A drone's arm folds down for transport. This part is the outer half of the fold: it ends the arm's tube and swings on a pin in the fixed half. Datum: the arm's axis and the joint face.

- Tube: 25 mm outside, 23 mm bore. Its end is 12 mm outboard of the face. A 2 mm dowel through its top, 6 mm from that end, sets the angle.
- Fixed half: a fork 9.2 mm wide and 8.8 mm deep, with a 4 mm pin 10.5 mm below the axis and 4.5 mm behind the face. Outside, it is 31.2 mm across with a 2.3 mm chamfer at the face, and has an M33 x 1.5 thread from 8 mm behind the face.
- A lock sleeve of 31.4 mm bore slides over the joint. Its shoulder, open to 25.3 mm, bears 12 mm outboard of the joint face and pulls inward.
- Cables need a 13 mm way through the joint.
- Full thrust bends the joint upward with 14 N·m. Folded by 90°, the arm hangs on a stop here.
- Outdoors; 400 a year.

Most of this part is round, so I turn it from 7075 bar and then mill the joint. The high-strength alloy suits the small section around the pin.

The spigot is 22.9 mm across and 33 mm long, which leaves 0.1 mm on the diameter for the bond in the tube. Its bore is 21 mm. With 14 N·m on it, the section through the dowel hole sees about 45 MPa.

The flange is 31.2 mm in diameter and 12 mm long. It fills the lock sleeve with 0.2 mm of play and offers its outer face to the sleeve's shoulder.

The tongue is 9 mm wide and stands only below the cable bore, which stays at 13 mm. About 2 mm of metal remains round the pin hole. A flat on the underside lies 4.3 mm from the pin, as does the fork's floor, so the two meet when the arm has folded by 90°. Shallow notches beside the tongue clear the fork as it swings.

The part in CadQuery (millimetres):

```python
"""Hinge tongue. z runs outboard along the arm's axis from the joint face; +x points down, to the pin."""

import cadquery as cq

GLUE = 0.1  # bond gap on a diameter
KEY_D = 2
TUBE_D, TUBE_BORE = 25, 23
SPIGOT_D, SPIGOT_L, SPIGOT_BORE, HINGE_BORE = TUBE_BORE - GLUE, 33, 21, 13
HINGE_D = 31.2
TONGUE_FLANGE = 12
PIN_D = 4
PIN_X = 10.5
PIN_Z = -4.5
TONGUE_W = 9
KNUCKLE_R = 4
NOTCH_X = 6.5
NOTCH_Z = 1.2
NOTCH_R = 2
STOP = 4.3  # from the pin to the tongue's flat and to the fork's floor, which meet when the arm is folded
TONGUE_L = KNUCKLE_R - PIN_Z
TONGUE_FLAT = PIN_X + STOP
TONGUE_KEY = 6  # from the tube's end, under the sleeve
TONGUE_PROFILE = [(HINGE_D / 2, -TONGUE_L), (HINGE_D / 2, TONGUE_FLANGE - 0.4), (HINGE_D / 2 - 0.4, TONGUE_FLANGE), (SPIGOT_D / 2, TONGUE_FLANGE),
                  (SPIGOT_D / 2, TONGUE_FLANGE + SPIGOT_L - 1), (SPIGOT_D / 2 - 0.5, TONGUE_FLANGE + SPIGOT_L)]
DRILL_CONE = 0.3 * (SPIGOT_BORE - HINGE_BORE)
TONGUE_INSIDE = [(SPIGOT_BORE / 2, TONGUE_PROFILE[-1][1]), (SPIGOT_BORE / 2, 6), (HINGE_BORE / 2, 6 - DRILL_CONE), (HINGE_BORE / 2, 1 - TONGUE_L), (HINGE_BORE / 2 + 1, -TONGUE_L)]
PIN_PLAY = 0.03

tongue = (
    cq.Workplane("XZ")
    .polyline([*TONGUE_PROFILE, *TONGUE_INSIDE])
    .close()
    .revolve(360, (0, 0, 0), (0, 1, 0))
)

half = cq.Workplane("XY").center(-10, 0).rect(20, 40).extrude(-TONGUE_L)
sides = (
    cq.Workplane("XY")
    .pushPoints([(10, side * (TONGUE_W / 2 + 10)) for side in (1, -1)])
    .rect(20, 20)
    .extrude(-TONGUE_L)
)
tongue = tongue.cut(half).cut(sides)

# notches that clear the fork
notches = (
    cq.Workplane("XY")
    .pushPoints([(NOTCH_X + 10, side * (TONGUE_W / 2 + 10)) for side in (1, -1)])
    .rect(20, 20)
    .extrude(NOTCH_Z)
    .edges("|Z")
    .fillet(NOTCH_R)
)
tongue = tongue.cut(notches)

# the flat and the knuckle
envelope = (
    cq.Workplane("XY", origin=(TONGUE_FLAT - 20, 0, 35 - TONGUE_L))
    .box(40, 2 * HINGE_D, 70)
    .edges("|Y")
    .fillet(KNUCKLE_R)
)
tongue = tongue.intersect(envelope)

pin_hole = (
    cq.Workplane("XZ", origin=(PIN_X, 0, PIN_Z))
    .circle((PIN_D + PIN_PLAY) / 2)
    .extrude(TONGUE_W / 2, both=True)
)
key_hole = (
    cq.Workplane("YZ", origin=(0, 0, TONGUE_FLANGE + TONGUE_KEY))
    .circle((KEY_D + GLUE) / 2)
    .extrude(-TUBE_D)
)

result = tongue.cut(pin_hole).cut(key_hole)
```
